Students switch the robot on and off at a small upright panel near the front of its deck, and charge it there too. Take the deck's top, the panel's front plane and its centre line as datum.

The latching button has a 16 mm thread, an 18 mm bezel and a ring nut 19.6 mm across. The charge socket has a 12 mm thread and a nut 15 mm across flats. Their centres are 42 mm above the deck and 14.5 mm either side of the centre line, with the button on the robot's right. Both are fitted from the front and tightened from behind.

Two M3 screws fix the panel to the deck, 11 mm behind the front plane and 43 mm apart. There is room for 80 mm of width and 54 mm of height: the deck's top is 84 mm above the ground, and the robot is 138 mm high.

The button is also the stop, so it gets hit: design for a 100 N push. Quantity: 500 a year.

The push sets the shape: 100 N at 42 mm is 4.2 N m, all of it carried by the foot. I use 2.28 mm 5052-H32, lasered and folded. The foot is 54.8 mm wide and 48 mm remains once the screw holes are taken out, so the stress is 101 MPa. A push at the top edge gives 130 MPa, still below yield.

The face is 64 x 54 mm, which leaves room for both nuts and a spanner. The two holes, 16.3 and 12.3 mm, take 29 mm out of its width, so both sides are folded back 10.5 mm to stiffen it.

The side flanges start 6 mm above the deck near the face, because two bends can't meet in one corner. Further back, each has a toe that reaches down to 0.4 mm above the deck. In normal use the toes don't touch. If a harder blow bends the foot far enough, they land and help to hold the panel. Free corners are rounded to 2 mm.

The model, in CadQuery:

```python
"""Switch panel. Origin under the outer face; the foot and the two side flanges point to -x."""

import math
import cadquery as cq

HEIGHT = 138
GAUGE, BEND_R = 2.28, 2.3  # 5052-H32 sheet, and the least inside radius to which it is bent
M3_CLEAR = 3.4
DECK_TOP = 84
PANEL_W = 64
PANEL_SIDE = 10.5
PANEL_FOOT = 16
PANEL_CORNER = 2
PANEL_NOTCH, PANEL_TOE_GAP = 6, 0.4  # relief where two bends meet, and play under the flanges
PANEL_SCREW_IN, PANEL_SCREWS = 11, 43
CONTROLS_Z, CONTROLS_PITCH, BUTTON_THREAD, JACK_THREAD, PANEL_PLAY = 126, 29, 16, 12, 0.3


def row(count, pitch):
    return [(k - (count - 1) / 2) * pitch for k in range(count)]


def angle_section(plane, along, up, t, r):
    """Section of an angle with its outer corner at the origin; the legs' lengths carry their signs."""
    u, v = math.copysign(t, along), math.copysign(t, up)
    bend_u, bend_v = math.copysign(r + t, along), math.copysign(r + t, up)
    return (
        cq.Workplane(plane)
        .moveTo(along, 0)
        .lineTo(bend_u, 0)
        .tangentArcPoint((0, bend_v), relative=False)
        .lineTo(0, up)
        .lineTo(u, up)
        .lineTo(u, bend_v)
        .tangentArcPoint((bend_u, v), relative=False)
        .lineTo(along, v)
        .close()
    )


web = PANEL_W - 2 * (GAUGE + BEND_R)
panel = (
    angle_section("XZ", -PANEL_FOOT, PANEL_NOTCH, GAUGE, BEND_R)
    .extrude(web / 2, both=True)
    .edges("|Z and <X")
    .fillet(PANEL_CORNER)
)

flange_height = HEIGHT - DECK_TOP - PANEL_NOTCH
flange_plane = cq.Workplane("XY", origin=(-PANEL_SIDE, 0, PANEL_NOTCH))
inside = (
    flange_plane
    .box(PANEL_SIDE - GAUGE, PANEL_W - 2 * GAUGE, flange_height, centered=(False, True, False))
    .edges("|Z and >X")
    .fillet(BEND_R)
)
flanges = (
    flange_plane
    .box(PANEL_SIDE, PANEL_W, flange_height, centered=(False, True, False))
    .edges("|Z and >X")
    .fillet(BEND_R + GAUGE)
    .cut(inside)
)
toes = (
    cq.Workplane("XY", origin=(-PANEL_SIDE, 0, PANEL_TOE_GAP))
    .pushPoints([(0, y) for y in row(2, PANEL_W - GAUGE)])
    .box(PANEL_SIDE - PANEL_NOTCH, GAUGE, PANEL_NOTCH, centered=(False, True, False))
)
panel = panel.union(flanges).union(toes)
panel = panel.faces(">Z").edges("<X").fillet(PANEL_CORNER)

screws = (
    cq.Workplane("XY")
    .pushPoints([(-PANEL_SCREW_IN, y) for y in row(2, PANEL_SCREWS)])
    .circle(M3_CLEAR / 2)
    .extrude(GAUGE)
)
panel = panel.cut(screws)

for y, thread in zip(row(2, CONTROLS_PITCH), (BUTTON_THREAD, JACK_THREAD)):
    panel = panel.cut(
        cq.Workplane("YZ")
        .center(y, CONTROLS_Z - DECK_TOP)
        .circle((thread + PANEL_PLAY) / 2)
        .extrude(-GAUGE)
    )

result = panel
```
